This part joins a gimbal's pan motor to the plate it hangs from, and houses the motor's driver board. Heights are from the motor housing's front face, along its axis.

- The housing ends at 35 mm. It is 55 mm outside with a 50.05 mm bore, and has holes for three M2.5 radial screws at height 32, at 0, 120 and 240 degrees.
- The windings end at 28. A ring magnet, 12 mm across, turns on the axis up to height 30.
- The board is 39.4 mm across and lies at 32, with M2.5 screws 16 mm either side of the axis, at 90 and 270 degrees. Its plugs and cables need the space above.
- The plate's underside is at 56, with M2.5 screws on a 24.75 mm radius at 90, 210 and 330 degrees.

About 2 kg hangs below; allow 3 g. Yearly number: 25.

A ring milled from 6061-T6 does all three tasks. Below height 35 it is a 50 mm spigot that centres itself in the housing and starts at 29, 1 mm clear of the windings. Above, it matches the housing's 55 mm up to the plate.

The bore is 44 mm, which leaves the board and its plugs 24 mm of height and the wall 5.5 mm for the plate's screws. Those have blind threads 7 mm deep. In the spigot the wall is 3 mm, enough for the radial threads. At 3 g they share 59 N, about 20 N each.

Two ears, 3 mm thick and 6 wide, reach inward to carry the board. They end 13 mm from the axis, well clear of the magnet. Because of these ears the ring is milled from both sides; a jig then sets the radial threads.

CAD program (CadQuery, mm):

```python
"""Pan ring."""

import math
import cadquery as cq

PITCH = {2: 0.4, 2.5: 0.45, 3: 0.5, 4: 0.7, 5: 0.8}  # ISO metric coarse
LEAD_IN = 0.5
BIG_MOTOR_D = 50  # the pan motor
CAN_D, CAN_L = 55, 35
RING_FROM, RING_TO, RING_BORE, RING_SCREW_Z, RING_SCREW_R = 29, 56, 44, 32, 24.75
RING_SCREW_ANGLES, LID_SCREW_ANGLES = (0, 120, 240), (90, 210, 330)
DRIVER_Z = 32
SCREW_R = 16  # from the axis to the driver board's screws
TAP_D = 2.5


def sin(angle):
    return math.sin(math.radians(angle))


def cos(angle):
    return math.cos(math.radians(angle))


def polar(r, angle):
    return r * cos(angle), r * sin(angle)


def ring_window():
    """The opening of an end ring, between the two ears that carry the driver board."""
    height = DRIVER_Z - RING_FROM
    ears = (
        cq.Workplane("XY", origin=(0, 0, RING_FROM))
        .pushPoints([(0, SCREW_R + 5), (0, -SCREW_R - 5)])
        .slot2D(10 + 6, 6, 90)
        .extrude(height)
    )
    return (
        cq.Workplane("XY", origin=(0, 0, RING_FROM))
        .circle(RING_BORE / 2)
        .extrude(height)
        .cut(ears)
        .edges("|Z")
        .edges(">Y or <Y")
        .fillet(3.5)
    )


def lid_screw_holes():
    """Blind threads; each has three pitches of tap drill under it."""
    top = cq.Workplane("XY", origin=(0, 0, RING_TO))
    points = [polar(RING_SCREW_R, a) for a in LID_SCREW_ANGLES]
    threads = top.pushPoints(points).circle(TAP_D / 2).extrude(-7)
    drills = (
        cq.Workplane("XY", origin=(0, 0, RING_TO))
        .pushPoints(points)
        .circle((TAP_D - PITCH[TAP_D]) / 2)
        .extrude(-(7 + 3 * PITCH[TAP_D]))
    )
    return threads.union(drills)


# Spigot, room for the board's plugs, ears and screw holes.
ring = (
    cq.Workplane("XY", origin=(0, 0, RING_FROM))
    .circle(BIG_MOTOR_D / 2)
    .extrude(CAN_L - RING_FROM)
    .faces("<Z")
    .edges()
    .chamfer(LEAD_IN)
)
ring = ring.union(
    cq.Workplane("XY", origin=(0, 0, CAN_L)).circle(CAN_D / 2).extrude(RING_TO - CAN_L)
)
ring = ring.cut(
    cq.Workplane("XY", origin=(0, 0, DRIVER_Z)).circle(RING_BORE / 2).extrude(RING_TO - DRIVER_Z)
)
ring = ring.cut(ring_window())
ring = ring.cut(lid_screw_holes())
ring = ring.cut(
    cq.Workplane("XY", origin=(0, 0, RING_FROM))
    .pushPoints([(0, -SCREW_R), (0, SCREW_R)])
    .circle(TAP_D / 2)
    .extrude(DRIVER_Z - RING_FROM)
)
for a in RING_SCREW_ANGLES:
    side = cq.Plane(origin=(*polar(BIG_MOTOR_D / 2, a), RING_SCREW_Z), xDir=(0, 0, 1), normal=(*polar(-1, a), 0))
    ring = ring.cut(cq.Workplane(side).circle(TAP_D / 2).extrude(3.2))

result = ring
```
